- Carries a slide-on camera battery beside the pan motor of an outdoor camera head, and holds its contacts.
- Datum: the battery's flat back at tube level; x along, z up.
- Battery: 0.34 kg. Its dovetail is 24 mm wide at the back and 30 wide from 2 to 6 mm deep, and runs from z = -30 to 14. It has a key groove 2 mm deep at x = 7.5 to 10, and a lock notch in its +x edge at z = 0.
- It slides in from above and must fit one way up only.
- Contact block: 12 mm in diameter, 4 thick, behind the dovetail at z = -22.
- Behind lies a clamp, 44 x 35 mm, whose four M3 button-head screws (heads 5.7 mm wide and 1.65 high) at (±15, ±13.5) pass through the mount and must stay tight.
- Bumps of 4 g; 40 a year.

The thickness adds up from the battery: 6 mm of dovetail and 4 of contact block make 10. The plate is 92 mm long and 54 high.

A dovetail groove with 0.2 mm of play is open at the top and flares over the last 4 mm, so the battery finds its way by feel. It ends on a 4 mm sill that carries the weight. A rib in the groove fits the key groove and refuses a battery put in upside down. From the +x end, a 4.5 mm hole with a heat-set M4 insert takes a thumb screw into the lock notch. The insert's seat is 5.6 mm wide, which leaves 2.2 mm of nylon on either face. A seat of 5 mm would be 0.6 mm too tight for the usual M4 insert, which would not start squarely and would push up too much nylon.

The clamp screws would loosen if nylon carried their pull. Each hole therefore starts with a 2 mm deep seat for a steel sleeve, then widens to 6.2 so that the head stays below the dovetail. Two windows right through the plate remove idle material.

Groove, rib and cross hole would take several set-ups to mill. Sintered PA12 gives them all at once, and 13 N of bump load is slight.

The model, in CadQuery:

```python
"""Battery mount. About the pan tube's level; the battery slides down its face on y = 0."""

import cadquery as cq

PLAY = 0.3
TUBE_Z = 296
CLAMP_SCREW = (15, 13.5)
SLEEVE_OD = 4.5
MOUNT_SLEEVE = 2
HEAD_PACK_Z = 288
PACK_MOUNT_T = 10
RAIL_W = 30
RAIL_T = 6
RAIL_HALF_H = 22
PACK_MOUNT_HALF_L = 46
CONTACT_D = 12
CONTACT_Z = 274
RAIL_KEY = (7.5, 10, 2)
SIDES = (-1, 1)
CLEAR = {2: 2.4, 2.5: 2.9, 3: 3.4, 4: 4.5, 5: 5.5}


def both_sides(half):
    """A symmetric outline from its right half."""
    return half + [(-x, y) for x, y in reversed(half)]


def rail(gap):
    """The dovetail of a head battery, in (x, y) from the battery's back"""
    return both_sides([(RAIL_W / 2 - 3 + gap, 0), (RAIL_W / 2 + gap, -2), (RAIL_W / 2 + gap, -RAIL_T - gap)])


mid, half_l, top = HEAD_PACK_Z - TUBE_Z, PACK_MOUNT_HALF_L, 20
bottom = mid - RAIL_HALF_H

mount = (
    cq.Workplane("XY", origin=(0, -PACK_MOUNT_T, bottom - 4))
    .box(2 * half_l, PACK_MOUNT_T, top - bottom + 4, centered=(True, False, False))
    .edges("|Y")
    .fillet(8)
)

slot = cq.Workplane("XY", origin=(0, 0, bottom)).polyline(rail(0.2)).close().extrude(60)
lead_in = (
    cq.Workplane("XY", origin=(0, 0, top - 4))
    .polyline(rail(0.2))
    .close()
    .workplane(offset=4)
    .polyline(rail(1.7))
    .close()
    .loft()
)
mount = mount.cut(slot).cut(lead_in)  # leads the battery in

key = cq.Workplane("XY", origin=(RAIL_KEY[0] + PLAY, -PACK_MOUNT_T, bottom)).box(
    RAIL_KEY[1] - RAIL_KEY[0] - 2 * PLAY,
    PACK_MOUNT_T + RAIL_KEY[2] - RAIL_T - PLAY,
    top - 5 - bottom,
    centered=False,
)
mount = mount.union(key)  # lets it in one way up only

screw_grid = (2 * CLAMP_SCREW[0], 2 * CLAMP_SCREW[1], 2, 2)
sleeves = (
    cq.Workplane("XZ", origin=(0, -PACK_MOUNT_T, 0))
    .rarray(*screw_grid)
    .circle((SLEEVE_OD + 0.2) / 2)
    .extrude(-MOUNT_SLEEVE)
)
heads = (
    cq.Workplane("XZ", origin=(0, MOUNT_SLEEVE - PACK_MOUNT_T, 0))
    .rarray(*screw_grid)
    .circle(6.2 / 2)
    .extrude(-PACK_MOUNT_T)
)
mount = mount.cut(sleeves).cut(heads)

lock_side = cq.Workplane("YZ", origin=(half_l, -PACK_MOUNT_T / 2, 0))
mount = mount.cut(lock_side.circle(CLEAR[4] / 2).extrude(-(half_l - 10.5)))
mount = mount.cut(lock_side.circle(5.6 / 2).extrude(-8.5))  # for the lock screw's insert M4, set with heat

window_w, window_h = half_l - 5 - 22, -7 - (bottom + 1)
windows = (
    cq.Workplane("XZ")
    .pushPoints([(s * (22 + window_w / 2), -7 - window_h / 2) for s in SIDES])
    .rect(window_w, window_h)
    .extrude(PACK_MOUNT_T)
    .edges("|Y")
    .fillet(4)
)
contact = (
    cq.Workplane("XZ", origin=(0, 0, CONTACT_Z - TUBE_Z))
    .circle((CONTACT_D + 0.2) / 2)
    .extrude(PACK_MOUNT_T)
)

result = mount.cut(windows).cut(contact)
```
